This shaft carries a servo motor's rotor and is also its output. Positions run rearward from the mounting face.

- Output: 11 k6, 23 mm long in front of the face, 4 mm key 16 mm long, M4 end thread.
- Seal lip at 1.6 mm, for a 12 mm track.
- Front bearing: 15 x 11 mm, from 7.2 mm, held both ways.
- Magnet sleeve: bore 15 H7, outside 27 mm, from 30 to 131.5 mm, with a 4 mm ring at each end. It delivers 13 N m at peak.
- Rear bearing: 10 x 8 mm, from 153.5 mm; then a 10.1 mm bore spacer to 166 mm.
- Resolver rotor: 9.52 mm bore, 166 to 182 mm, clamped by a washer and an M8 x 1 nut.
- Loads: 400 N radial at mid-output, 100 N rearward, 3,900 rpm.
- 2,000 a year.

Diameters fall both ways from a 20 mm collar, so every piece goes on from its own end and meets a shoulder or the piece before it. C45 is strong enough: with the keyway's section taken as an 8.5 mm round, 13 N m gives 108 MPa in shear. It also takes induction hardening, which the seal track needs.

The shaft is turned with stock and ground between centres, with narrow run-outs at three shoulders. The centre holes are sized for that. The front one is 6.7 mm across, which leaves a seat 1.35 mm wide round the M4 thread; at 4.6 mm the seat would be only 0.3 mm wide. The rear one has a 1.6 mm pilot, 4 mm deep from the end face, because in a bare cone, 2.9 mm deep, the centre's point could touch bottom before its flanks bear. A circlip in a groove holds the front bearing against the collar.

The sleeve is driven by a press fit, s6 in H7, at least 0.010 mm tight. Only a 12 mm land at each end grips, and between them the shaft is relieved to 14.6 mm. That holds about twice the peak torque and keeps the pressing force near 20 kN.

The last journal and the resolver seat each stop 0.5 mm inside the rear end of the piece clamped over them, so the nut's force reaches the bearing.

The part in CadQuery (millimetres):

```python
"""Shaft."""

import math
import cadquery as cq

FLANGE_T = 9
HOUSING_L = 139
REAR_X = FLANGE_T + HOUSING_L
LEAD_IN, EDGE_BREAK = 0.5, 0.3
PRESS_FIT = 0.03
BEARING_FIT = 0.01
PITCH = {2.5: 0.45, 3: 0.5, 4: 0.7}
TRACK_D = 12
DRILL_PAST = 2.5
STACK_X, STACK_L = 30, 101.5  # the magnet sleeve's front end and its length
STACK_END = STACK_X + STACK_L
BALANCE_T = 4
FRONT_BEARING, REAR_BEARING = (15, 35, 11, 21.4, 5.95), (10, 26, 8, 15.1, 4.76)  # 6202 and 6000
WAVE_HIGH = 1.7
WAVE_X = 5.5
FRONT_BEARING_X = WAVE_X + WAVE_HIGH
SHAFT_CLIP_D = 14.3
SHAFT_CLIP_T = 1
CLIP_PLAY = 0.1
RESOLVER_L = 16
RESOLVER_BORE = 9.52
REAR_BEARING_AT, RESOLVER_AT = 5.5, 18
REAR_BEARING_X, RESOLVER_X = REAR_X + REAR_BEARING_AT, REAR_X + RESOLVER_AT
SHAFT_END_D, SHAFT_END_L = 11, 23
JOURNAL_X = 5  # the seal's track runs from the mounting face to here, where the bearing's larger seat begins
KEYWAY_W = 4
KEYWAY_DEPTH = 2.5
KEYWAY_L = 16
CENTRE_SINK_D, CENTRE_TAP_DEPTH = 6.7, 10  # the sink leaves the grinding centre a seat round the thread
COLLAR_D, ROTOR_SEAT_D, REAR_SHOULDER_D = 20, 15, 14
NUT_THREAD_D = 8
THREAD_RELIEF_D = 6.6
THREAD_RELIEF_W = 2
SHAFT_TAIL_X = 192
SHAFT_GROOVE_W, RUN_OUT, TAIL_CENTRE_D = SHAFT_CLIP_T + CLIP_PLAY, 0.4, 3.4
TAIL_PILOT_D, TAIL_PILOT_DEPTH = 1.6, 4  # clears the grinding centre's point; the depth is from the end face
SLEEVE_LAND, WAIST_RAMP = 12, 1  # the sleeve grips at its two ends only, so 20 kN presses it on
STEP_BACK = 0.5  # a step stands this far inside the piece that is clamped over it
FRONT_SHOULDER_X = FRONT_BEARING_X + FRONT_BEARING[2]
ROTOR_SEAT_FROM, ROTOR_SEAT_TO = STACK_X - BALANCE_T, STACK_END + BALANCE_T + LEAD_IN
RESOLVER_SEAT_FROM, RESOLVER_SEAT_TO = RESOLVER_X - STEP_BACK, RESOLVER_X + RESOLVER_L - STEP_BACK


def drafted(depth, angle):
    return depth * math.tan(math.radians(angle))


def half_section(*points):
    """A closed profile to revolve about z, from (diameter, z) points."""
    return cq.Workplane("XZ").polyline([(d / 2, z) for d, z in points]).close()


def blind_hole(d, depth):
    """A hole down from z = 0 with the point of a 140 degree drill."""
    return half_section((0, 0), (d, 0), (d, -depth), (0, -depth - drafted(d / 2, 20))).revolve()


def tapped_hole(d, depth, past=DRILL_PAST):
    """A thread down from z = 0, and its tap drill's hole beyond."""
    thread = cq.Workplane("XY").circle(d / 2).extrude(-depth)
    return blind_hole(d - PITCH[d], depth + past).union(thread)


def centre_sink(d):
    """A 60 degree centre down from z = 0."""
    return half_section((0, 0), (d, 0), (0, -drafted(d / 2, 60))).revolve()


def shaft_steps():
    """(diameter, from, to) of each step of the shaft, from the drive end."""
    relief_to = RESOLVER_SEAT_TO + THREAD_RELIEF_W
    return [(SHAFT_END_D + BEARING_FIT, -SHAFT_END_L, 0),
            (TRACK_D, 0, JOURNAL_X),
            (FRONT_BEARING[0] + BEARING_FIT, JOURNAL_X, FRONT_SHOULDER_X),
            (COLLAR_D, FRONT_SHOULDER_X, ROTOR_SEAT_FROM),
            (ROTOR_SEAT_D + PRESS_FIT, ROTOR_SEAT_FROM, ROTOR_SEAT_TO),
            (REAR_SHOULDER_D, ROTOR_SEAT_TO, REAR_BEARING_X),
            (REAR_BEARING[0] + BEARING_FIT, REAR_BEARING_X, RESOLVER_SEAT_FROM),
            (RESOLVER_BORE - 2 * BEARING_FIT, RESOLVER_SEAT_FROM, RESOLVER_SEAT_TO),
            (THREAD_RELIEF_D, RESOLVER_SEAT_TO, relief_to),
            (NUT_THREAD_D, relief_to, SHAFT_TAIL_X)]


def shaft_grooves():
    """(diameter, from) of the circlip's groove, and of the grinding wheel's run-outs at three shoulders."""
    return [(SHAFT_CLIP_D, FRONT_BEARING_X - SHAFT_GROOVE_W), (FRONT_BEARING[0] - RUN_OUT, FRONT_SHOULDER_X - SHAFT_GROOVE_W),
            (ROTOR_SEAT_D - RUN_OUT, ROTOR_SEAT_FROM), (REAR_BEARING[0] - RUN_OUT, REAR_BEARING_X)]


def shaft_waist():
    """(diameter, z) along the relief between the sleeve's two lands."""
    land_d, waist_d, start, end = ROTOR_SEAT_D + PRESS_FIT, ROTOR_SEAT_D - RUN_OUT, STACK_X + SLEEVE_LAND, STACK_END - SLEEVE_LAND
    return [(land_d, start), (waist_d, start + WAIST_RAMP), (waist_d, end - WAIST_RAMP), (land_d, end)]


def rims(shaft, fronts, rears):
    """The edges at the front ends of some steps, and at the rear ends of others."""
    wanted = [(d, start) for d, start, _ in fronts] + [(d, end) for d, _, end in rears]
    return shaft.edges("%CIRCLE").filter(
        lambda e: any(math.dist((2 * e.radius(), e.Center().z), rim) < 0.01 for rim in wanted))


steps = shaft_steps()
end, track, journal, collar, seat, rear_shoulder, rear_journal, resolver_seat, _, thread = steps
shaft = half_section((0, -SHAFT_END_L), *[(d, z) for d, *span in steps for z in span], (0, SHAFT_TAIL_X)).revolve()
shaft = rims(shaft, [end], [thread]).chamfer(LEAD_IN)
shaft = rims(shaft, [track, journal, collar], [collar, seat, rear_shoulder, resolver_seat]).chamfer(EDGE_BREAK)
shaft = rims(shaft, [], [rear_journal]).chamfer((rear_journal[0] - resolver_seat[0]) / 2 - BEARING_FIT)

for d, z in shaft_grooves():
    shaft = shaft.cut(half_section((d, z), (COLLAR_D, z), (COLLAR_D, z + SHAFT_GROOVE_W), (d, z + SHAFT_GROOVE_W)).revolve())
shaft = shaft.cut(
    half_section(*shaft_waist(), (COLLAR_D, STACK_END - SLEEVE_LAND), (COLLAR_D, STACK_X + SLEEVE_LAND)).revolve())

tail_centre = centre_sink(TAIL_CENTRE_D).union(blind_hole(TAIL_PILOT_D, TAIL_PILOT_DEPTH))
shaft = shaft.cut(tail_centre.translate((0, 0, SHAFT_TAIL_X)))

keyway = (
    cq.Workplane("YZ", origin=(SHAFT_END_D / 2 - KEYWAY_DEPTH, 0, 0))
    .center(0, -SHAFT_END_L / 2)
    .slot2D(KEYWAY_L, KEYWAY_W, 90)
    .extrude(SHAFT_END_D / 2)
)
shaft = shaft.cut(keyway)

end_centre = tapped_hole(4, CENTRE_TAP_DEPTH).union(centre_sink(CENTRE_SINK_D))
shaft = shaft.cut(end_centre.rotate((0, 0, 0), (1, 0, 0), 180).translate((0, 0, -SHAFT_END_L)))

result = shaft
```
